- Ties the tail of a robot servo to the kit's frame.
- Servo case: 30 mm thick, its two flat faces 48 mm apart. Measured from its tail end, the datum, one face has M2.5 threads 14.75 mm in, the other 2.75 mm in; both pairs are 24 mm apart across the thickness.
- Frame: M2.5 screws with heads 4.2 mm across on the servo's side, either four on a 24 mm circle or four at 21 × 40 mm, the 40 running from face to face.
- At stall, 260 N pushes across the thickness, 87.5 mm ahead of the datum.
- It should fit either way round. Room: 33 mm wide, and 11 mm behind the tail. Indoors, 20,000 a year.

The screws lie on average 8.75 mm ahead of the tail, so the push acts 78.75 mm beyond them: 20 N m, or 425 N on each of four screws 24 mm apart. In 2 mm sheet that is 85 MPa at a hole, which 5052-H32 bears. It also bends well, so the bracket is a stamped U.

The threads differ from face to face. Both arms therefore get the same four screw holes, besides one in the middle, and the bracket fits either way round. 

The web stands 5.25 mm clear of the tail, which leaves room for the frame's screw heads. It is the weak spot. With screws on the 24 mm circle, each arm twists it with 12.3 N m at stall, and 12,300 / (30 × 2² / 3) = 308 MPa bends it. Hard use needs the outer four holes, close to the bends. These end only 0.65 mm from the bends and would be pulled out of shape, so they are drilled after bending.

The part in OpenSCAD (millimetres):

```openscad
// Fixed bracket. The web's outer face lies on z = 0 and the arms rise along Z; the servo's tail end, the brief's datum, lies at z = 7.25.

$fn = 96;
eps = 0.01;

CASE_H = 48;
PATTERN = 24;  // between the two case threads of each pair, and hole circle of the web
ROWS = [-PATTERN / 2, PATTERN / 2];
SHEET = 2;
BEND_R = 2;  // 5052 takes no tighter bend
BRACKET_HOLE = 2.7;
WEB_HOLE = 12;
WEB_CORNERS = [21, 40];
FORK_L = 4.5;  // the arm runs FORK_L past the centre of its notch
TIP_R = 2.5;
NOTCH_R = 1.5;
FIXED_W = 30;
FIXED_REACH = 22;
FIXED_NOTCH = 12;
FIXED_HOLES = concat([for (x = ROWS, y = [0, -PATTERN / 2]) [x, y]], [[0, -PATTERN / 2]]);

half = CASE_H / 2 + SHEET;
top = FIXED_REACH + FORK_L;

module web_holes() {
    circle(d = WEB_HOLE);
    for (a = [45 : 90 : 315])
        rotate(a) translate([PATTERN / 2, 0]) circle(d = BRACKET_HOLE);
    for (x = [-1, 1], y = [-1, 1])
        translate([x * WEB_CORNERS[0] / 2, y * WEB_CORNERS[1] / 2]) circle(d = BRACKET_HOLE);
}

// A forked arm about the centre of its notch; the web lies toward -Y.
module arm_outline(width, reach, notch, holes) {
    difference() {
        union() {
            translate([-width / 2, -reach - eps]) square([width, reach + eps]);
            for (side = [0, 1])
                mirror([side, 0]) hull() {
                    translate([width / 2 - TIP_R, FORK_L - TIP_R]) circle(TIP_R);
                    translate([notch / 2 + NOTCH_R, FORK_L - NOTCH_R]) circle(NOTCH_R);
                    translate([notch / 2, -1]) square([(width - notch) / 2, 1]);
                }
        }
        circle(d = notch);
        for (p = holes)
            translate(p) circle(d = BRACKET_HOLE);
    }
}

// One skin of the bent sheet, open side up
module bend_profile(inset, height) {
    r = BEND_R + SHEET - inset;
    w = half - inset;
    hull() {
        for (s = [-1, 1])
            translate([s * (w - r), inset + r]) circle(r);
        translate([-w, height - 1]) square([2 * w, 1]);
    }
}

module section() {
    difference() {
        bend_profile(0, top + eps);
        bend_profile(SHEET, top + 2 * eps);
    }
}

difference() {
    intersection() {
        rotate([90, 0, 90])
            linear_extrude(FIXED_W + 2 * eps, center = true)
                section();
        rotate([90, 0, 0])
            linear_extrude(2 * (half + eps), center = true)
                translate([0, FIXED_REACH])
                    arm_outline(FIXED_W, FIXED_REACH, FIXED_NOTCH, FIXED_HOLES);
    }
    translate([0, 0, -eps])
        linear_extrude(SHEET + 2 * eps)
            web_holes();
}
```
